A 10 mm steel ball carries the nose of a small indoor robot and must roll every way without dropping out when a child lifts the robot. With the ball's centre as datum, a seat above takes the weight; it belongs to a cap whose flat face is 18.2 mm up, with a round pilot 10.9 mm across that reaches 2.5 mm down, and two M4 screws with 7 mm heads come up from below, at x ±16 and 4 mm ahead. This part, 20,000 a year, closes round the ball under that cap; the floor runs 5 mm below the centre, tilted up to 13.9° so that it is nearest behind the ball, and a sensor stands 8.4 mm behind the centre.

The seat carries the weight, so this part only guides and keeps the ball. Acetal slides well on steel without grease, and moulding suits the thin round shape.

The ball drops in from above before the cap closes the top. Round its middle the room is 10.5 mm across, 0.25 mm of play each side. The wall reaches 2.4 mm below the centre and curves in to a mouth of 9.3 mm, too narrow for the ball. With the floor tilted 13.9°, the lip's rear edge still clears it by 1.3 mm. A deeper lip would hold more but drag sooner.

Above the ball the bore widens by 1° a side, which releases the core and leaves 0.1 mm round the pilot. The wall is 1.3 mm thick at the top. A 1.8 mm flange with 9 mm wide ears takes the screw heads, and its round rim, 8.1 mm in radius, stays short of the sensor.

The part in CadQuery (millimetres):

```python
"""Caster cage. The origin is 23.5 mm straight above the ball's centre; y points rearward and z up."""

import math
import cadquery as cq

GRID = 8
HOLE_D = 4.2
CASTER_SCREW_X = 2 * GRID
CASTER_PAD = 3.5
CASTER_FLANGE = 1.8
CAGE_TOP = -CASTER_PAD - CASTER_FLANGE
CASTER_TRAIL, CASTER_DROP = GRID / 2, 23.5  # the ball's middle, behind the screws and below the origin
BALL_R = 5
BALL_PLAY = 0.25
CAGE_T = 1.3
CAGE_LIP = 2.4
CAGE_EAR_R = 4.5
DRAFT = 1
FINE_DRAFT = 0.5
ROOT_R = 0.5
LEAD_IN = 0.4


def outline(corners):
    """A face through corners (x, y) or (x, y, radius)."""
    face = cq.Sketch().polygon([c[:2] for c in [*corners, corners[0]]])
    for x, y, radius in (c for c in corners if len(c) > 2):
        face = face.reset().vertices(cq.selectors.NearestToPointSelector((x, y, 0))).fillet(radius)
    return face.reset()


def lean(length, angle=FINE_DRAFT):
    return length * math.tan(math.radians(angle))


CASTER_SCREWS = [(s * CASTER_SCREW_X, -CASTER_TRAIL) for s in (1, -1)]
CAGE_BORE = BALL_R + BALL_PLAY + lean(CASTER_DROP + CAGE_TOP, DRAFT)
CAGE_RIM = CAGE_BORE + CAGE_T + 1.2


def cage_room():
    waist, lip = BALL_R + BALL_PLAY, -CASTER_DROP - CAGE_LIP
    mouth = math.sqrt(waist ** 2 - CAGE_LIP ** 2)
    profile = outline([
        (0, lip),
        (mouth, lip),
        (waist, lip + CAGE_LIP / 2, BALL_R - 1),
        (CAGE_BORE - lean(LEAD_IN, DRAFT), CAGE_TOP - LEAD_IN),
        (CAGE_BORE + LEAD_IN, CAGE_TOP),
        (0, CAGE_TOP),
    ])
    return cq.Workplane("XZ").placeSketch(profile).revolve(360, (0, 0, 0), (0, 1, 0))


under, lip, outer = CAGE_TOP - CASTER_FLANGE, -CASTER_DROP - CAGE_LIP, CAGE_BORE + CAGE_T
waist = outer - lean(CASTER_DROP + under, DRAFT)

ears = (
    cq.Workplane("XY", origin=(0, -CASTER_TRAIL, CAGE_TOP))
    .slot2D(2 * CASTER_SCREW_X + 2 * CAGE_EAR_R, 2 * CAGE_EAR_R)
    .extrude(-CASTER_FLANGE, taper=DRAFT)
)
rim = (
    cq.Workplane("XY", origin=(0, 0, CAGE_TOP))
    .circle(CAGE_RIM)
    .extrude(-CASTER_FLANGE, taper=DRAFT)
)
body = (
    cq.Workplane("XZ")
    .placeSketch(outline([
        (0, lip),
        (waist - 0.8, lip, ROOT_R),
        (waist, lip + CAGE_LIP / 2, BALL_R - 2),
        (outer, under - 0.8),
        (outer + 0.8, under),
        (0, under),
    ]))
    .revolve(360, (0, 0, 0), (0, 1, 0))
)
screw_holes = (
    cq.Workplane("XY", origin=(0, 0, under))
    .pushPoints(CASTER_SCREWS)
    .circle((HOLE_D + 0.2) / 2)
    .extrude(CASTER_FLANGE, taper=FINE_DRAFT)
)

result = ears.union(rim).union(body).cut(cage_room()).cut(screw_holes)
```
